- Carries the front bearings of a 26,000 rpm spindle. 300 a year.
- Datum: motor housing's front face, z rearward; angles seen from behind.
- Housing: 113 mm bore; 14 M6 threads on a 149 mm circle, 11.25° and 22.5° either side of each corner (45°, 135° and so on), none at 123.75° and 146.25°.
- Bearings: two, 50 × 80 × 16 mm, 34 mm apart, the first starting at z −91. An M82×1.5 ring nut clamps them from z −25.
- Front cover: 79.96 mm spigot to z −95.5; six M2 screws on a 92 mm circle.
- Add-on units: 100 mm cylinder, eight M6 on a 120 mm circle from 22.5°.
- Sealing air arrives at (51.5, 51.5) and must reach the cover's groove, z −101 to −98.
- Loads: 1.24 kN sideways at z −58; 5.6 kN forward at standstill.
- Dust; bay 170 mm square.

Bearing fit decides the material. Aluminium would open the 80 mm seat by about 0.03 mm more than the steel rings for 30 K of warming, so the nose is 42CrMo4. Strength is no issue: 1.24 kN × 38 mm on the 100/82.6 mm tube at the flange gives 0.9 MPa.

It is turned from 170 mm bar. The bearing bore, its 73.5 mm shoulder and the 112.98 mm spigot are finished in one holding, so the shaft runs true to the housing.

The 20 mm flange is milled to eight sides, 150 mm across the four long ones, and leaves room to sink the M6 heads by 6.5 mm. Fourteen screws share 5.6 kN, 0.4 kN each. The two places without housing threads are tapped for blanking screws.

Sealing air turns inward and then forward inside the flange through drillings of about 3 mm, runs along the 10 mm wall and leaves by a slot at the front.

CAD program (CadQuery, mm):

```python
"""Nose."""

from math import cos, radians, sin, sqrt
import cadquery as cq

BODY = 150
HALF = BODY / 2
FACE_AT = -117
NOSE_AT = -105
NOSE_D, FLANGE_T, FLANGE_FLAT, FLANGE_R, UNIT_R = 100, 20, 78, 74.5, 60
COVER_R = 46
SPIGOT_D = 113
SPIGOT_L = 4
RECESS_D = 107
RECESS_L = 4
FRONT_OD, FRONT_WIDTH = 80, 16
HEAD_L = 26
SPACER_L = 34
SHOULDER_D = 73.5
RING_THREAD = 82
FRONT_AT = FACE_AT + HEAD_L
SPACER_AT = FRONT_AT + FRONT_WIDTH
FRONT_NUT_AT = SPACER_AT + SPACER_L + FRONT_WIDTH
PURGE_XY = 51.5
PURGE_R = 45
CHAMFER_R = (HALF + FLANGE_FLAT / 2) / sqrt(2)
COARSE = {2: 0.4, 3: 0.5, 4: 0.7, 5: 0.8, 6: 1, 8: 1.25}
AFT = (0, 0, 1)
FORE = (0, 0, -1)


def tapped(along, places, d, length, depth=None, counterbore=None):
    pitch = COARSE[d]
    bores = [(round(d - pitch + 0.01, 1), depth or length + 3 * pitch), (d, length)]
    if counterbore:
        bores.append(counterbore)
    return along, places, bores


def polar(r, angle, z=0):
    return r * cos(radians(angle)), r * sin(radians(angle)), z


def circle(r, count, z, start=0):
    return [polar(r, start + 360 * k / count, z) for k in range(count)]


def drill(body, features):
    """Drills holes, each given as (direction, places, [(diameter, depth), ...])."""
    for along, places, bores in features:
        for d, depth in bores:
            bore = cq.Solid.makeCylinder(d / 2, depth, cq.Vector(0, 0, 0), cq.Vector(*along))
            body = body.cut(cq.Workplane("XY").pushPoints(places).eachpoint(lambda loc: bore.moved(loc)))
    return body


FLANGE_TURNS = [corner + off for corner in (45, 135, 225, 315) for off in (-22.5, -11.25, 11.25, 22.5)]
BLANK_TURNS = [a for a in FLANGE_TURNS if abs(a - 135) < 20]  # no housing threads here: tapped in the flange
BOLT_TURNS = [a for a in FLANGE_TURNS if a not in BLANK_TURNS]
OCTAGON = [(x * cos(radians(a)) - y * sin(radians(a)), x * sin(radians(a)) + y * cos(radians(a)))
           for a in (0, 90, 180, 270) for x, y in ((HALF, -FLANGE_FLAT / 2), (HALF, FLANGE_FLAT / 2))]
FLANGE_BLANK, FLANGE_SEAT, PURGE_SLOT = 170, (10.5, 6.5), (5, 7)
NOSE_HOLES = [
    (AFT, [polar(FLANGE_R, a, -FLANGE_T) for a in BOLT_TURNS], [(6.6, FLANGE_T + 1), FLANGE_SEAT]),
    tapped(AFT, [polar(FLANGE_R, a, -FLANGE_T) for a in BLANK_TURNS], 6, FLANGE_T + 2, counterbore=FLANGE_SEAT),
    tapped(AFT, circle(UNIT_R, 8, -FLANGE_T, 22.5), 6, 8, 10.5),  # for add-on units
    tapped(AFT, circle(COVER_R, 6, NOSE_AT), 2, 5.5),
    (polar(-1, 135), [polar(CHAMFER_R, 135, -FLANGE_T / 2)], [(4.5, 34)]),  # well for a bearing thermometer
    (AFT, [polar(PURGE_R, 45, NOSE_AT)], [(3, 2 - NOSE_AT - FLANGE_T / 2)]),  # sealing air
    tapped(polar(-1, 45), [polar(CHAMFER_R, 45, -FLANGE_T / 2)], 4, 5.2, CHAMFER_R - PURGE_R),
    (FORE, [(PURGE_XY, PURGE_XY, 0)], [(3, FLANGE_T / 2), (7, 1.2)]),
]


def make_nose_blank():
    thread_at = FRONT_NUT_AT + 5
    nose_r, spigot_r, recess_r = NOSE_D / 2, (SPIGOT_D - 0.02) / 2, RECESS_D / 2
    seat_r, shoulder_r, thread_r = FRONT_OD / 2, SHOULDER_D / 2, RING_THREAD / 2
    outside = [
        (nose_r - 0.3, NOSE_AT), (nose_r, NOSE_AT + 0.3),
        (nose_r, -FLANGE_T), (FLANGE_BLANK / 2, -FLANGE_T), (FLANGE_BLANK / 2, 0), (spigot_r, 0),
        (spigot_r, SPIGOT_L - 0.5), (spigot_r - 0.5, SPIGOT_L),
    ]
    inside = [
        (seat_r + 0.5, NOSE_AT), (seat_r, NOSE_AT + 0.5),
        (seat_r, FRONT_AT - 4), (shoulder_r, FRONT_AT - 4), (shoulder_r, FRONT_AT), (seat_r, FRONT_AT),
        (seat_r, thread_at - 4.8), (seat_r + 0.8, thread_at - 4),
        (thread_r + 0.3, thread_at - 4), (thread_r + 0.3, thread_at), (thread_r, thread_at),
        (thread_r, -RECESS_L), (recess_r, -RECESS_L),
        (recess_r, SPIGOT_L - 0.5), (recess_r + 0.5, SPIGOT_L),
    ]
    return (
        cq.Workplane("XZ")
        .polyline(outside + inside[::-1])
        .close()
        .revolve(360, (0, 0), (0, 1))
        .edges("%CIRCLE")
        .filter(lambda e: abs(e.radius() - nose_r) < 1e-3 and abs(e.Center().z + FLANGE_T) < 1e-3)
        .fillet(2)
    )


flats = (
    cq.Workplane("XY", origin=(0, 0, NOSE_AT))
    .polyline(OCTAGON)
    .close()
    .extrude(SPIGOT_L - NOSE_AT)
)
purge_slot = (  # leads the sealing air to the cover
    cq.Workplane("XY", origin=(0, 0, NOSE_AT))
    .pushPoints([polar(PURGE_R - 5, 45)[:2]])
    .slot2D(10 + PURGE_SLOT[0], PURGE_SLOT[0], 45)
    .extrude(PURGE_SLOT[1])
)
nose = make_nose_blank().intersect(flats).cut(purge_slot)

result = drill(nose, NOSE_HOLES)
```
